An air conditioner sits through a cabinet's door, partly inside and partly out in the rain. Its case needs a top that joins the side walls and also closes the outer hood, which has no roof of its own.

Depths are from the door's outer face:
- Side walls: 1.2 mm steel, outer faces 441.6 mm apart, from 42 mm inside to 116 mm outside. They end 20 mm below the top's upper face.
- Hood: its inner face is flat at 146.8 mm outside, over a width of 353 mm, then bevelled back to 117.4 mm at its sides, which are 442.6 mm apart. Its edge is level with the top. It must pull straight off outward.
- Inner cover: slips over the case with 0.5 mm to spare all round.
- A mounting flange surrounds the case at 4 to 6.5 mm outside.
- The whole unit weighs up to 40 kg and hangs from that flange.
- −15 to +55 °C; 500 a year.

One sheet does both jobs: a shallow channel over the side walls, and a flat tongue that runs on into the hood.

The channel's legs are 20 mm deep and flush with the walls, so the seams are butt joints on a flat face. Nothing stands out there, and cover and hood slide over the case. The legs end with the walls at 116 mm, before the hood's bevels begin.

From there the tongue reaches 30.5 mm further. It follows the hood's bevelled outline at 0.3 mm, which closes the top and still lets the hood come off straight. It is 2.4 mm narrower than the channel on each side, to stay clear of the bends. That leaves a hole of about 3 by 3 mm at each corner, between leg, tongue and hood. Rain that enters there falls into the hood, which is open to the weather through its air slots anyway, and runs out through the slots in the base.

Even if all 40 kg hung on this one piece, its 442 mm seam at the flange would carry only 0.9 N/mm. Galvanised DX51D of 1.2 mm, like the walls, is enough. It is cut by laser, folded twice, and coated after welding, as most of it stands in the rain.

CAD program (build123d, mm):

```python
"""Case top, drawn upside down: its upper face lies on z = 0 and the legs point to +z. y = 0 is the door's outer face, and +y points into the cabinet."""

import math
from build123d import *

PLAY = 0.3
COOLER_W = 445
COOLER_D = 200
COOLER_IN = 45
CASE_T = 1.2
LID_PLAY = 0.5
CASE_Z0 = CASE_T + LID_PLAY
CASE_X = COOLER_W / 2 - CASE_Z0
CASE_Y = COOLER_IN - 3
CASE_LEG = 20
LOUVRE_H = 7
HOOD_Y, HOOD_X, BEVEL_Y, HOOD_LAP = COOLER_IN - COOLER_D + LOUVRE_H, 177, -118, -44


def at_y(y):
    """Sketch in x and z; extrudes toward -y."""
    return Plane.XZ.offset(-y)


def span(u0, u1, v0, v1):
    """A rectangle by its edges."""
    with BuildSketch() as rectangle:
        with Locations(((u0 + u1) / 2, (v0 + v1) / 2)):
            Rectangle(abs(u1 - u0), abs(v1 - v0))
    return rectangle.sketch


def bent_line(points, radii):
    """A line through the points, each corner bent to its radius."""
    points = [Vector(p) for p in points]
    with BuildLine() as line:
        start = points[0]
        for a, b, c, r in zip(points, points[1:], points[2:], radii):
            into, out = (b - a).normalized(), (c - b).normalized()
            half = math.radians(into.get_angle(out)) / 2
            first, last = b - into * r * math.tan(half), b + out * r * math.tan(half)
            if (first - start).length > 1e-6:
                Line(start, first)
            ThreePointArc(first, b + (out - into).normalized() * r * (1 / math.cos(half) - 1), last)
            start = last
        Line(start, points[-1])
    return line.wire()


def folded(points, t, r=None):
    """Section of folded sheet: the points run along one face, with the metal on their left."""
    points = [Vector(p) for p in points]
    ways = [(b - a).normalized() for a, b in zip(points, points[1:])]
    lefts = [Vector(-w.Y, w.X) for w in ways]
    other = [p + (a + b) * (t / (1 + a.dot(b))) for p, a, b in zip(points, lefts[:1] + lefts, lefts + lefts[-1:])]
    outside = [a.cross(b).Z > 0 for a, b in zip(ways, ways[1:])]
    with BuildSketch() as section:
        with BuildLine():
            add(bent_line(points, [(r or t) + t * o for o in outside]))
            add(bent_line(other, [(r or t) + t * (not o) for o in outside]))
            Line(points[0], other[0])
            Line(points[-1], other[-1])
        make_face()
    return section.sketch


def hood_line(inset):
    """The hood in plan, from one side round to the other, inset from its outer face."""
    x = COOLER_W / 2
    bevel = math.atan2(BEVEL_Y - HOOD_Y, x - HOOD_X)
    right = [(HOOD_X - inset * math.tan(bevel / 2), HOOD_Y + inset), (x - inset, BEVEL_Y + inset * math.tan(math.pi / 4 - bevel / 2)), (x - inset, HOOD_LAP)]
    return [(-x, y) for x, y in reversed(right)] + right


with BuildPart() as end:
    extrude(at_y(CASE_Y) * folded([(-CASE_X, CASE_LEG), (-CASE_X, 0), (CASE_X, 0), (CASE_X, CASE_LEG)], CASE_T), CASE_Y - BEVEL_Y - 2, dir=(0, -1, 0))
    with BuildSketch():
        Polygon(*hood_line(CASE_T + PLAY), align=None)
        add(span(2 * CASE_T - CASE_X, CASE_X - 2 * CASE_T, HOOD_Y, 0), mode=Mode.INTERSECT)
    extrude(amount=CASE_T)

result = end.part
```
